A hard plastic cover lies over the thigh and kneecap in a knee trainer, and straps pull it down. Please design the cushion inside it.

Take the axis of the cover's arch as datum, with x from the knee toward the hip and z up. The cover's inside is a cylinder of radius 58, hollowed further under two strap humps and under a lip that rises forward of x = -52. Its side edges end at z = 28 and its rear end at x = 118. The front edge slants from x = -86 at z = 43 to about x = -63 at the crown. The thigh below needs a radius of 50.

When the knee is straightened, the leg presses up with as much as 230 N. The cushion touches skin, so it must come out for washing. We build 3,000 trainers a year.

Between the cover's 58 mm radius and the thigh's 50 there is room for 8 mm, and the pad fills it. Fabric-faced foam is soft against skin. Self-adhesive hook tape inside the cover, which is not drawn, grips the fabric on the pad's back, so the pad can be peeled out and washed.

It is die-cut flat, about 128 mm round the arch, and bends into the cover, so it needs no mould. One sheet bridges the hollows under the strap humps and the lip.

Over roughly 190 x 89 mm, 230 N is about 14 kPa. Soft upholstery foam, which gives 40% at some 4 kPa, would be pressed nearly flat. The sheet must be closed-cell foam that gives a quarter at 35 to 60 kPa: it loses less than 2 mm here and spreads the load without a hard spot.

The long sides run down to z = 26 on the face against the cover, 2 mm past its edge, and to about z = 22.4 on the skin's face, so the leg meets foam there before plastic. The rear end stops at x = 111, 6 to 7 mm inside the cover. The front follows the cover's slant a few millimetres inside it. Rounded corners keep the foam from catching when the leg slides in.

The model, in CadQuery:

```python
"""Thigh pad."""

import cadquery as cq

COVER_R = 61
COVER_WALL = 3
PAD_T = 8
THIGH_PAD_SIDE = [(-73, 26, 12), (-80, 42, 6), (-46, 74), (111, 74), (111, 26, 12)]


def outline(corners):
    """A block across y whose side outline runs through corners (x, z) or (x, z, radius)."""
    block = cq.Workplane("XZ").polyline([c[:2] for c in corners]).close().extrude(100, both=True)
    for x, z, radius in (c for c in corners if len(c) == 3):
        block = block.edges("|Y").edges(cq.selectors.NearestToPointSelector((x, 0, z))).fillet(radius)
    return block


def arch_face(radius, side):
    """The part of a cylinder about x that lies within a side outline."""
    tube = cq.Workplane("YZ", origin=(-200, 0, 0)).circle(radius).extrude(400)
    return tube.faces("%CYLINDER").val().intersect(side.val()).Faces()[0]


def thigh_pad_face():
    return arch_face(COVER_R - COVER_WALL, outline(THIGH_PAD_SIDE))


pad = thigh_pad_face().thicken(-PAD_T)

result = cq.Workplane(obj=pad)
```
